Two battery packs slide into a drone's tray from opposite sides, and this part sets how far each one goes. The packs weigh 8.7 kg, are 270 mm wide across the sliding direction with edges rounded by 5 mm, and may stand up to 10 mm apart; the tray's floor is 1.5 mm sheet with two 4.5 mm holes on its centre line, 70 mm to each side of the middle, for M4 x 12 screws from below. A 3 g knock pushes one pack against it with about 256 N, it gets wet, and 200 are needed a year.

A straight bar across the middle serves both packs at once. It is 8 mm wide, inside the 10 mm allowed. At 16 mm high it stands well above the packs' 5 mm edge radius, so each pack meets it with 11 mm of flat face and cannot ride up over it. It is 200 mm long, which spreads the 256 N over most of a pack's width.

Sawn 6061 flat bar needs no tooling. The two M4 threads go right through, so they are easy to tap. A screw reaches 10.5 mm into the 16 mm height, so no tip comes out near the packs. Above each tip that leaves a pocket 5.5 mm deep, open at the top, which would hold water; fill it flush with sealant once the screws are tight.

CAD program (FreeCAD, mm):

```python
"""Battery stop."""

import FreeCAD as App
import Part
from FreeCAD import Vector

Z = Vector(0, 0, 1)
SIDES = (-1, 1)

STOP_BAR, STOP_SCREW_Y = (8, 200, 16), 70  # between the packs
STOP_TAP = 4  # a coarse thread, right through

length, width, height = STOP_BAR
bar = Part.makeBox(length, width, height, Vector(-length / 2, -width / 2, 0))
taps = [Part.makeCylinder(STOP_TAP / 2, height, Vector(0, side * STOP_SCREW_Y, 0), Z) for side in SIDES]

result = bar.cut(taps)
Part.show(result)
```
